- Lower half of a drone's removable battery; a cap is bonded on 30.7 mm up.
- Datum: tub floor under the body's middle, y to the rear.
- Contents: four cells, 18.4 x 65 mm, at x = ±9.3, centres 10.2 and 28.8 mm up, from y = -27.6 to 37.4. Behind them stands a board 32 x 27 x 1 mm, front face at y = 39.5, foot 6.7 mm up.
- A plug 13.6 x 5.2 mm enters through the floor at y = 43.2. A foam gasket round it, 17.6 x 9.2 mm outside, stands 0.7 mm above the tub's floor and seals against the case's underside.
- Tub, between its guide ribs: x = ±19.8, y = -29.0 to 48.7 at its floor, opening upward by 0.6° a side. Its lower long edges have 10.5 mm radii.
- A rear recess 13.6 mm wide reaches y = 54.2, from 13.7 mm up. The deck's edge above it is at y = 53.0, underside 31.5 mm up.
- One gloved thumb frees the battery with under 20 N; locked, it must carry 3 N.
- Flame-retardant; rain; 10,000 a year.

The case is a moulded trough with 1 mm walls in PC-ABS V0, which is tough and flame-retardant. Its long lower edges are rounded to 10.3 mm, so the wall follows the cells, and its sides open by 0.6° to match the tub and leave the mould.

The latch is part of the moulding: a strip 12 mm wide and about 2 mm thick, rooted 17.7 mm up the rear wall. Its 1.1 mm barb overlaps the deck's edge by 0.9 mm, with 0.3 mm of play below it. With a rigid root, a thumb on the ribbed pad would need about 13 N to clear that overlap; the thin wall gives a little, so less is needed. One slide forms the barb and pad.

Two ribs carry the board and back the latch's root. The plug's window has 0.3 mm of play and a 0.8 mm lead-in, and the lower ends are chamfered to find the tub.

CAD program (CadQuery, mm):

```python
"""Battery case. A trough for the cells; its latch catches under the deck. The tub's floor is at z = 50.3."""

import math
import cadquery as cq

DRAFT = 1
FINE_DRAFT = 0.6
DECK_Z, DECK_T, DECK_KNEE_Y, DECK_FALL = 87, 1.2, -31.5, 2.7
PACK_WALL, PACK_LOW, PACK_SEAM, PACK_HALF, PACK_FRONT, PACK_REAR, PACK_R = 1.0, 50.3, 81, 19.7, -28.9, 48.6, 10.3
LEAD_IN, FUNNEL_H = 0.8, 2  # on the case's lower ends and the plug's window
LATCH_W = 12
LATCH_Y = 50.8
LATCH_T = 2
LATCH_ROOT = 68
LATCH_BARB = 1.1
LATCH_PLAY = 0.3
LATCH_KNEE, LATCH_TOP, LATCH_LEAN, LATCH_RIBS = 84, 93, 1.2, (86.2, 88.8)  # a thumb here and a finger before the grip on the cap free the battery and lift it
PACK_BOARD_Y = 39.5
PACK_BOARD_LOW = 57
PACK_RIB_X = 8.4
XT30 = (13.6, 5.2)
XT30_Y = 43.2
XT30_PLAY = 0.3
BOARD_T = 1.0


def tan(degrees):
    return math.tan(math.radians(degrees))


def patch(x0, x1, y0, y1, z):
    return cq.Face.makePlane(y1 - y0, x1 - x0, ((x0 + x1) / 2, (y0 + y1) / 2, z)).outerWire()


def pillar(x0, x1, y0, y1, z0, z1, draft=FINE_DRAFT):
    """A block that has these sizes at z0 and narrows toward z1 by the draft."""
    lean = abs(z1 - z0) * tan(draft)
    block = cq.Solid.makeLoft([patch(x0, x1, y0, y1, z0), patch(x0 + lean, x1 - lean, y0 + lean, y1 - lean, z1)], True)
    return cq.Workplane(obj=block)


def deck_z(y):
    return DECK_Z - max(y - DECK_KNEE_Y, 0) * tan(DECK_FALL)


def trough(grow, low, top, r):
    """The case's outside, or with a negative grow the room inside it, with round bilges."""
    body = pillar(-PACK_HALF - grow, PACK_HALF + grow, PACK_FRONT - grow, PACK_REAR + grow, low, top, -FINE_DRAFT)
    return body.edges("|Y").edges("<Z").fillet(r)


def xt30_window(grow=XT30_PLAY):
    return cq.Sketch().rect(XT30[0] + 2 * grow, XT30[1] + 2 * grow).vertices().fillet(1 + grow)


CATCH_Z = deck_z(LATCH_Y + LATCH_T + LATCH_BARB) - DECK_T - LATCH_PLAY

tip, front = LATCH_Y + LATCH_T, PACK_BOARD_Y + BOARD_T
pad = lambda z, proud=0: (tip + LATCH_LEAN * (z - LATCH_KNEE) / (LATCH_TOP - LATCH_KNEE) + proud, z)
ribs = [point for z in LATCH_RIBS for point in (pad(z - 0.7), pad(z - 0.3, 0.5), pad(z + 0.3, 0.5), pad(z + 0.9))]
latch = (
    cq.Workplane("YZ")
    .polyline([
        (PACK_REAR - 0.3, LATCH_ROOT - 3.4), (tip - 0.2, LATCH_ROOT - 1.4), (tip, PACK_SEAM - 3.5), (tip + LATCH_BARB, PACK_SEAM - 0.2), (tip + LATCH_BARB, CATCH_Z),
        (tip, CATCH_Z), pad(LATCH_KNEE), *ribs, pad(LATCH_TOP - 1.9), pad(LATCH_TOP - 1.3, 1.4), pad(LATCH_TOP, 1.15), pad(LATCH_TOP, 0.5 - LATCH_T),
        (LATCH_Y + 0.1, LATCH_KNEE), (LATCH_Y - 0.2, LATCH_ROOT + 0.5), (LATCH_Y - 0.7, LATCH_ROOT), (PACK_REAR - 0.3, LATCH_ROOT)])
    .close()
    .extrude(LATCH_W, both=True)
    .intersect(
        pillar(-LATCH_W / 2, LATCH_W / 2, 0, 60, PACK_SEAM, LATCH_TOP)
        .union(pillar(-LATCH_W / 2, LATCH_W / 2, 0, 60, PACK_SEAM, PACK_LOW))
    )
)

case = (
    trough(0, PACK_LOW, PACK_SEAM, PACK_R)
    .edges("|X").edges("<Z").chamfer(LEAD_IN)
    .union(latch)
    .cut(trough(0.02 - PACK_WALL, PACK_LOW + PACK_WALL, PACK_SEAM, PACK_R - PACK_WALL))
)
for x in (-PACK_RIB_X, PACK_RIB_X):  # the protection board stands on these ribs, and they back the latch's root
    case = (
        case
        .union(pillar(x - 0.72, x + 0.72, PACK_BOARD_Y - 0.2, PACK_REAR - 0.5, PACK_LOW + 0.6, PACK_BOARD_LOW))
        .union(pillar(x - 0.64, x + 0.64, front, PACK_REAR - 0.5, PACK_BOARD_LOW, PACK_BOARD_LOW + 2))
        .union(pillar(x - 0.61, x + 0.61, front + 2.5, PACK_REAR - 0.5, PACK_BOARD_LOW + 2, LATCH_ROOT + 4))
    )

collar = (
    cq.Workplane("XY", origin=(0, XT30_Y, PACK_LOW + PACK_WALL))
    .placeSketch(xt30_window(XT30_PLAY + 1))
    .extrude(FUNNEL_H - PACK_WALL, taper=DRAFT)
)
window = cq.Workplane("XY", origin=(0, XT30_Y, PACK_LOW)).placeSketch(xt30_window()).extrude(FUNNEL_H)
funnel = (
    cq.Workplane("XY", origin=(0, XT30_Y, PACK_LOW))
    .placeSketch(
        xt30_window(XT30_PLAY + LEAD_IN),
        xt30_window().moved(cq.Location(cq.Vector(0, 0, FUNNEL_H - 0.5))),
    )
    .loft(ruled=True)
)

result = case.union(collar).cut(window).cut(funnel)
```
